A fitter reaches the elbow's belt through an opening in the side of a robot's upper arm. This part closes it against coolant and has to look like part of the arm, a painted casting.

Set x forward from the arm's centreline and y up the sloping seat from its lower edge.

- Seat: flat, under a gasket squeezed to 0.85 mm; 140 mm high, x −61 to 32 at the bottom and −56 to 49 at the top. The arm's side, which the part continues, stands about 10 mm above it and is slightly crowned. From about y 129 up it is faced flat for the round cover, and is down to 7.5 mm at y 140.
- Opening: x −44 to 22, y 4 to 104.
- M4 threads: (−49, 57), (27, 57), (−44, 124), (38, 124).
- At the top, a round cover of 45 mm radius, centred at (−9, 172), cuts into the part's corner of the arm.
- Inside, a spinning pulley's edge stands up to 4.7 mm above the seat near (−11, 33).

The only loads are knocks. Yearly need: 300.

To disappear into the arm, the part takes the arm's own surface, cut off at the seat. That gives a block about 9.5 mm thick with a curved face. Left so, it would stand up to 1.7 mm proud of the arm's flat beside the round cover: from about y 129 up, its face is cut to the same plane. Sand casting in A356 forms it without a die and takes the same paint as its neighbour; the seat is then faced.

A solid block would foul the pulley. A pocket of 60 × 96 mm, over the opening, leaves a 3.4 mm wall and about 2.3 mm of air above the pulley's edge at its worst position. Round the pocket the full thickness stays, for the gasket and screws. A pocket as wide as the opening, 66 mm, would leave only 1 mm to the recesses of the lower M4 heads. A sand casting can be that far out, and coolant would then run in past the heads. At 60 mm, x −41 to 19, the pocket leaves 4 mm, and 9 mm of air on each side of the pulley.

Square to the seat, the pocket's walls and the part's lower and upper edges would tear the sand. They have 1.5° of draft, which takes 0.25 mm off an edge at the face.

The edge stands back 0.4 mm from the arm's step, and 0.65 mm at the face, so the gasket is what seats. The top is notched with a 46.4 mm radius, 1.4 mm more than the round cover's. The four M4 heads are let in, their seats 3.9 mm above the gasket's foot. The heads are 4 mm high, and at the rear lower and the front upper one the face is down to about 8 mm: on seats at 4.5 mm these would stand up to 0.5 mm proud. The recesses are 8 mm wide. A 13 mm well at the front upper screw would leave a lip of only about 0.5 mm at the arm's front edge, which a knock would break; 8 mm leaves 3 mm.

None of the M4 screws lies below y 57. With them alone, about 180 mm of gasket, from one lower screw round the bottom to the other, would be pressed only by the part's own stiffness; the rubber would lift the edge there, and coolant could get in. So there are two more screws, M3 × 10 at (−50, 12) and (26, 12), with their heads let in likewise. They leave about 95 mm between them, and as an edge's bow grows with the fourth power of its span, about a thirteenth of the bow. The arm's designer is asked for their two threads, 7 mm deep, and the gasket's designer for two 3.4 mm holes.

CAD program (CadQuery, mm):

```python
"""Belt hatch."""

import math
import cadquery as cq

ARM_L = 420  # the shoulder's joint to the elbow's
DRAFT = 1.5  # degrees, on cast faces
LEAN = math.tan(math.radians(DRAFT))
GASKET_GAP = 0.85
SEAM = 0.4  # between a cover's edge and the step that it lies against
METRIC = {3: (0.5, 3.4, 5.5, 6), 4: (0.7, 4.5, 7, 8)}
DRUM_R = 84
HEAD_R = 72
ARM_FRONT = [(49, 110), (35, 177), (39, 243), (54, 325)]
ARM_REAR = [(-61, 325), (-61.5, 243), (-64, 177), (-71.5, 110)]
ARM_CROWN = [(0, 0), (40, 1.3), (80, 3.6), (124, 7.2)]  # y, and how far the outline has drawn in there
ARM_WAIST = [(69, -100), (69, 0), (67.5, 43), (63, 110), (65.5, 152)]  # half width and height
ARM_FLARE, FLARE_ANGLE, FLARE_TOP = (72.5, 186), 15, 350  # the sides spread straight from here up
ARM_SIDE_AXIS = (-4, 380)  # the sides are crowned about this upright
ARM_ROUND = 7
PRONG_OUT = 106
OVAL_FOOT_R = 45
OVAL_L = 65
OVAL_TILT = 8
HATCH_T, HATCH_L, HATCH_WALL, HATCH_CORNER_R = 10, 140, 3.5, 8.5
HATCH_POCKET_W = 60  # narrower than the opening, to leave 4 mm beside the recesses of the lower M4 heads
HATCH_GRIP = 3.9  # under the screws' heads
HATCH_SCREWS_AT = [(-49, 57), (27, 57), (-44, 124), (38, 124)]  # x, and along the hatch's seat
LOW_HATCH_SCREWS_AT = [(-50, 12), (26, 12)]  # M3, to press the gasket round the bottom
J3_MOTOR_X = -11
J3_BAY = (66, 193, 289)  # width, bottom and top of the elbow motor's bay, behind the opening
BIG = 600  # larger than any link


def polar(r, angle, centre=(0, 0)):
    return centre[0] + r * math.cos(math.radians(angle)), centre[1] + r * math.sin(math.radians(angle))


HATCH_SEAT = cq.Plane((0, HATCH_T - ARM_FLARE[0], ARM_FLARE[1] + 3), (1, 0, 0), (0, *polar(1, 180 + FLARE_ANGLE)))
# the arm's flat for the round elbow cover, as the hatch's seat has it; z points outward
ARM_FLAT = cq.Plane(HATCH_SEAT.toLocalCoords(cq.Vector(0, -PRONG_OUT, 0)), (1, 0, 0), (0, *polar(1, 90 - FLARE_ANGLE)))


def arm_outline(y, inset=0):
    drum, head, elbow = DRUM_R - inset, HEAD_R - inset, (0, ARM_L)
    return (
        cq.Workplane("XZ", origin=(0, y, 0))
        .moveTo(*polar(drum, 174))
        .threePointArc(polar(drum, 277), polar(drum, 20))
        .spline(
            [*[(x - inset, z) for x, z in ARM_FRONT], polar(head, -10, elbow)],
            tangents=[polar(1, 110), polar(1, 80)],
            includeCurrent=True,
        )
        .threePointArc(polar(head, 89, elbow), polar(head, 188, elbow))
        .spline(
            [*[(x + inset, z) for x, z in ARM_REAR], polar(drum, 174)],
            tangents=[polar(1, 278), polar(1, 264)],
            includeCurrent=True,
        )
        .close()
        .val()
    )


def beside_arm(wall):
    """All that lies beyond the arm's far side: its front view, swung about an upright far off."""
    x, reach = ARM_SIDE_AXIS
    (y0, z0), slope = ARM_FLARE, math.tan(math.radians(FLARE_ANGLE))
    y0, y1 = y0 - wall, y0 - wall + slope * (FLARE_TOP - z0)
    return (
        cq.Workplane("YZ", origin=(x, 0, 0))
        .spline([*[(y - wall, z) for y, z in ARM_WAIST], (y0, z0)], tangents=[(0, 1), (slope, 1)])
        .lineTo(y1, FLARE_TOP)
        .lineTo(y1, BIG)
        .lineTo(BIG / 3, BIG)
        .lineTo(BIG / 3, ARM_WAIST[0][1])
        .close()
        .revolve(360, (-reach, 0, 0), (-reach, 1, 0))
    )


def arm_form(wall=0):
    """The near half of the upper arm as a solid, as the hatch's seat has it; wall is how far its surface is drawn in."""
    crown = cq.Solid.makeLoft([arm_outline(-y, inset + wall) for y, inset in ARM_CROWN])
    form = cq.Workplane(obj=crown).cut(beside_arm(wall).mirror("XZ"))
    if not wall:
        crowns = form.faces("%BSPLINE").edges().vals()
        sides = form.faces("not(%BSPLINE or |Y)").edges().vals()
        rim = [edge for edge in crowns if any(edge.isSame(other) for other in sides)]
        form = form.newObject(rim).fillet(ARM_ROUND)
    return cq.Workplane(obj=form.val().moved(HATCH_SEAT.location.inverse))


def hatch_zone(gap=0):
    """The part of the near side that the belt hatch takes; it is notched round the elbow cover."""
    x, z = polar(OVAL_L, -90 - OVAL_TILT, (0, ARM_L))
    notch = HATCH_SEAT.toLocalCoords(cq.Vector(x, -PRONG_OUT, z))
    return (
        cq.Sketch()
        .push([(0, HATCH_L / 2)])
        .rect(BIG / 2, HATCH_L - 2 * gap)
        .reset()
        .push([(notch.x, notch.y)])
        .circle(OVAL_FOOT_R + 1 + gap, mode="s")
        .reset()
        .vertices("not(<X or >X)")
        .fillet(HATCH_CORNER_R - gap)  # beside the notch
        .reset()
    )


def belt_hatch_form(gap=SEAM):
    zone = (
        cq.Workplane("XY")
        .placeSketch(*[
            hatch_zone(gap + z * LEAN).moved(cq.Location(cq.Vector(0, 0, z)))
            for z in (GASKET_GAP, 2 * HATCH_T)
        ])
        .loft(ruled=True)
    )
    beyond_flat = cq.Workplane(ARM_FLAT).rect(2 * BIG, 2 * BIG).extrude(BIG / 10)
    return arm_form().intersect(zone).cut(beyond_flat)


def belt_hatch_room():
    _, bottom, top = J3_BAY
    pocket = (
        cq.Workplane("XY", origin=(J3_MOTOR_X, 8 + (top - bottom) / 2, 0))
        .placeSketch(cq.Sketch().rect(HATCH_POCKET_W, top - bottom).vertices().fillet(8).reset())
        .extrude(BIG / 10, taper=DRAFT)
    )
    return arm_form(HATCH_WALL).intersect(pocket)


hatch = (
    belt_hatch_form()
    .cut(belt_hatch_room())
    .copyWorkplane(cq.Workplane("XY", origin=(0, 0, HATCH_GRIP + HATCH_T)))
    .pushPoints(HATCH_SCREWS_AT)
    .cboreHole(METRIC[4][1], METRIC[4][3], HATCH_T)
    .pushPoints(LOW_HATCH_SCREWS_AT)
    .cboreHole(METRIC[3][1], METRIC[3][3], HATCH_T)
)

result = hatch
```
